A plug-in server power supply needs a lid that forms its top, its latch-side wall and its air inlet. Millimetres from the outer bottom corner at the inlet end, latch side (x across, y rearward, z up).
- Outside 68×185×38.5; a bay key needs x>66.2, z>35 free to y 30.
- The chassis floor starts at x 3.5. Three claws, 8 wide, from y 6.5, 79.5 and 149.5, reach to x 1.6 with undersides at z 1.06. A far lip (x>60, z 36.9–37.7) is open at y 39.5–48.3. The lid locks by sliding 3 rearward.
- M3 threads: top (63.2,147.2); side y 180.2, z 32.8.
- A fan behind y 155, x 26.4–66.4, stands up to z 40.4 with its tape; the bay's roof must ride over it.
- The chassis's rear panel, y 184.2–185, stands up to z 38.5 from x 15.4 to the fan.
- A latch is riveted at y 122 and 132, z 29.3; its catch swings through y 169–178.5, z>35.9.
- Inlet air: 3.2 l/s. The board's top, z 5.6, must not lift by 0.5; its plug-in edge (the card), x 4.6–58.6, runs out forward under the grille.
- Yearly: 300,000.

The lid is 0.8 galvanised steel, made in a progressive die. The top, side wall and grille fold from one blank; the grille's own flange is riveted to the wall, because that corner is open after folding.

The grille has 4 × 4 windows of 13.6 × 5.8 with 1.2 webs. That is about 1,250 mm² open, so 3.2 l/s enters at 2.6 m/s. A small foot beside the card ends 0.2 above the board and stops it from lifting.

Along the bottom, a flange reaches x 3.2 and has three notches 10 long. They pass the claws, and the 3 mm slide then brings solid flange under each. A hook on the far edge goes under the lip in the same movement, so two countersunk screws are enough.

The top is cut away over the fan. In front of the opening, a 40° ramp rises to z 40.4, the height of the fan, so that the bay's roof does not catch on it.

The part in FreeCAD (millimetres):

```python
"""Cover. Top, latch-side wall and grille."""

import math

import FreeCAD as App
import Part
from FreeCAD import Vector

WIDTH, LENGTH, HEIGHT = 68, 185, 38.5
T, R = 0.8, 0.8  # sheet, inside radius of its bends
RO, RELIEF, PLAY = R + T, 1, 0.3
ROOF, FAR, PANEL = HEIGHT - T, WIDTH - T, LENGTH - T  # inner faces
SLIDE = 3  # the cover slides this far toward the handle to lock
NOTCH_Y, NOTCH_L, FLANGE_X, FLANGE_END = (9, 82, 152), 10, 3.2, 178
HOOK_Y = 43
HOOK_W = 5
KEY_X, KEY_Y, KEY_Z = 66.2, 30 + 5 - 5, 35  # the step that keys the case in its bay
GRILLE_Z, WINDOW, WINDOW_PITCH, WINDOW_MID = 6.4, (13.6, 5.8), (14.8, 7), (32.6, 22.3)
GRILLE_RIVETS, LATCH_RIVETS = [(4.5, 15), (4.5, 30)], [(122, 29.3), (132, 29.3)]
RIVET_SINK = (3.6, 2.6, 90)
SCREW_SINK = (5.2, 3.2, 120)
TOP_SCREW, SIDE_SCREW = (63.2, 147.2), (180.2, 32.8)
PAD_AT, PAD = (176.6, 16.2), (4.2, 15.4, 0.7)  # the dent in the side wall, near its rear end
CUT_X, CUT_Y, RAMP_X, RAMP_Y, RAMP_ANGLE = 26.2, 154.8, (27.2, 63.5), 151.9, 40
FAN_Z = 20.2
FAN = 40
SNUG = 0.1
CATCH_Y = (169, 178.5)
LATCH_Z = 36.4
SLOT_X = 15.4
SLOT_Z = LATCH_Z - 0.5
BOARD_Z = 4
BOARD_T = 1.6
BOARD_X = (3.5, 66.5)
DECK = BOARD_Z + BOARD_T
CARD_X = (4.6, 58.6)
LABEL = 0.1
OVERALL_H = FAN_Z + FAN / 2 + 2 * LABEL
UP, DOWN, FRONT, BACK = Vector(0, 0, 1), Vector(0, 0, -1), Vector(0, -1, 0), Vector(0, 1, 0)
NEAR, AWAY = Vector(-1, 0, 0), Vector(1, 0, 0)


def block(x0, x1, y0, y1, z0, z1):
    """A box between its limits."""
    return Part.makeBox(x1 - x0, y1 - y0, z1 - z0, Vector(x0, y0, z0))


def outline(points):
    """A flat face between its corners."""
    return Part.Face(Part.makePolygon(points + points[:1]))


def edges_along(body, direction):
    """The straight-sided body's edges that run along a direction."""
    return [e for e in body.Edges if abs(e.tangentAt(e.FirstParameter).dot(direction)) > 0.99]


def rounded(body, direction, radius):
    """A block with rounded corners, seen along a direction."""
    return body.makeFillet(radius, edges_along(body, direction))


def bend(a, b, start, end):
    """A bend about the line a-b, from one direction round to the other."""
    a, b = Vector(*a), Vector(*b)
    axis = start.cross(end).normalize()
    profile = outline([a + start * R, b + start * R, b + start * RO, a + start * RO])
    return profile.revolve(a, axis, math.degrees(start.getAngle(end)))


def countersink(body, places, direction, mouth, hole, cone):
    """Countersunk holes through the sheet, from places on its outer face."""
    depth = mouth / 2 / math.tan(math.radians(cone / 2))
    for place in places:
        body = body.cut(Part.makeCylinder(hole / 2, T, place, direction))
        body = body.cut(Part.makeCone(mouth / 2, 0, depth, place, direction))
    return body


hook_x, grille_x = FAR - PLAY, T + 0.04 + RO
top = outline([
    Vector(x, y, ROOF)
    for x, y in [
        (RO, RO), (KEY_X - RO, RO), (KEY_X - RO, KEY_Y), (WIDTH, KEY_Y), (WIDTH, CUT_Y),
        (RAMP_X[1] + RELIEF, CUT_Y), (RAMP_X[1] + RELIEF, RAMP_Y - 0.4), (CUT_X, RAMP_Y - 0.4),
        (CUT_X, PANEL - PLAY), (SLOT_X - PLAY, PANEL - PLAY), (SLOT_X - PLAY, LENGTH), (RO, LENGTH),
    ]
]).extrude(UP * T)
cut_corner = Vector(CUT_X, PANEL - PLAY, ROOF + T / 2)
top = top.makeFillet(0.8, [
    e for e in edges_along(top, UP)
    if e.CenterOfMass.x > WIDTH - 0.01 or e.CenterOfMass.distanceToPoint(cut_corner) < 0.01
])
top = top.fuse(block(*RAMP_X, RAMP_Y - 1, RAMP_Y, ROOF, HEIGHT))
top = top.cut(block(0, RO + 0.6, *CATCH_Y, ROOF, HEIGHT))
top = top.cut(
    block(hook_x - RO - 0.4, WIDTH, HOOK_Y - RELIEF, HOOK_Y + HOOK_W + SLIDE + RELIEF, ROOF, HEIGHT)
)
top = top.fuse(block(hook_x - RO - 1, hook_x - RO, HOOK_Y, HOOK_Y + HOOK_W, ROOF, HEIGHT))
parts = []

# side wall, with the catch's slot and a notched flange underneath
for y0, y1 in ((RO, CATCH_Y[0]), (CATCH_Y[1], LENGTH)):
    parts.append(bend((RO, y0, HEIGHT - RO), (RO, y1, HEIGHT - RO), UP, NEAR))
wall = block(0, T, 0, LENGTH, RO, HEIGHT - RO)
wall = wall.fuse(rounded(block(0, T, FLANGE_END + RELIEF, LENGTH, 0, RO + 1), AWAY, 0.5))
wall = wall.cut(block(0, T, *CATCH_Y, SLOT_Z, HEIGHT))
wall = wall.cut(rounded(block(0, T, 2, 7.5, BOARD_Z - 0.4, BOARD_Z + 0.6), AWAY, 0.4))
for y0, y1 in zip((0, *(y + NOTCH_L for y in NOTCH_Y)), (*NOTCH_Y, FLANGE_END)):
    parts.append(bend((RO, y0, RO), (RO, y1, RO), NEAR, DOWN))
    parts.append(block(RO, FLANGE_X, y0, y1, 0, T))
pad_y, pad_z = PAD[0] / 2 + PAD[2], PAD[1] / 2 + PAD[2]
pad = rounded(
    block(-T / 2, PAD[2], PAD_AT[0] - pad_y, PAD_AT[0] + pad_y, PAD_AT[1] - pad_z, PAD_AT[1] + pad_z),
    AWAY,
    0.6 + PAD[2],
)
pad = pad.makeChamfer(PAD[2], max(pad.Faces, key=lambda f: f.CenterOfMass.x).Edges)
wall = wall.fuse(pad.translated(AWAY * T)).cut(pad)
parts.append(wall)

# grille, and its flange that is riveted to the wall
parts.append(bend((grille_x, RO, HEIGHT - RO), (KEY_X - RO, RO, HEIGHT - RO), UP, FRONT))
windows = []
for i in range(4):
    for j in range(4):
        x = WINDOW_MID[0] + (i - 1.5) * WINDOW_PITCH[0] - WINDOW[0] / 2
        z = WINDOW_MID[1] + (j - 1.5) * WINDOW_PITCH[1] - WINDOW[1] / 2
        windows.append(rounded(block(x, x + WINDOW[0], 0, T, z, z + WINDOW[1]), BACK, 0.8))
# a foot that holds the card down, clear of its copper
foot = rounded(block(CARD_X[1] + 3, BOARD_X[1], 0, T, DECK + 2 * SNUG, GRILLE_Z + 1), BACK, 0.4)
grille = outline([
    Vector(x, 0, z)
    for x, z in [
        (grille_x, GRILLE_Z), (WIDTH, GRILLE_Z), (WIDTH, KEY_Z),
        (KEY_X, KEY_Z), (KEY_X, HEIGHT - RO), (grille_x, HEIGHT - RO),
    ]
]).extrude(BACK * T)
grille = grille.makeFillet(
    0.8, [e for e in edges_along(grille, BACK) if e.CenterOfMass.x > WIDTH - 0.01]
)
grille = grille.fuse(foot)
for window in windows:
    grille = grille.cut(window)
flange = block(grille_x - RO, grille_x - R, RO, 8.5, GRILLE_Z, 33.5)
for y, z in GRILLE_RIVETS:
    flange = flange.cut(Part.makeCylinder(RIVET_SINK[1] / 2, T, Vector(grille_x - RO, y, z), AWAY))
parts += [
    grille,
    bend((grille_x, RO, GRILLE_Z), (grille_x, RO, 33.5), FRONT, NEAR),
    flange,
]

# side of the key step
parts += [
    bend((KEY_X - RO, RO + RELIEF, HEIGHT - RO), (KEY_X - RO, KEY_Y - RELIEF, HEIGHT - RO), UP, AWAY),
    block(KEY_X - T, KEY_X, RO + RELIEF, KEY_Y - RELIEF, KEY_Z - PLAY, HEIGHT - RO),
]

# hook on the far edge
hook = block(hook_x - T, hook_x, HOOK_Y, HOOK_Y + HOOK_W, 33, HEIGHT - RO).fuse(
    block(hook_x - T, hook_x, HOOK_Y, HOOK_Y + HOOK_W + SLIDE, 33, ROOF - RO + PLAY)
)
parts += [
    bend((hook_x - RO, HOOK_Y, HEIGHT - RO), (hook_x - RO, HOOK_Y + HOOK_W, HEIGHT - RO), UP, AWAY),
    hook,
]

# ramp that leads the bay's roof over the fan
slope = Vector(0, math.sin(math.radians(RAMP_ANGLE)), -math.cos(math.radians(RAMP_ANGLE)))
ramp = block(*RAMP_X, 0, (OVERALL_H - HEIGHT - R - R * slope.z) / slope.y, -RO, -R)
ramp = ramp.rotated(Vector(0, 0, 0), AWAY, RAMP_ANGLE).translated(Vector(0, RAMP_Y, HEIGHT + R))
parts += [
    bend((RAMP_X[0], RAMP_Y, HEIGHT + R), (RAMP_X[1], RAMP_Y, HEIGHT + R), DOWN, slope),
    ramp,
]

cover = top.multiFuse(parts).removeSplitter()
cover = countersink(cover, [Vector(*TOP_SCREW, HEIGHT)], DOWN, *SCREW_SINK)
cover = countersink(cover, [Vector(0, *SIDE_SCREW)], AWAY, *SCREW_SINK)
cover = countersink(
    cover, [Vector(0, y, z) for y, z in GRILLE_RIVETS + LATCH_RIVETS], AWAY, *RIVET_SINK
)

result = cover
Part.show(result)
```
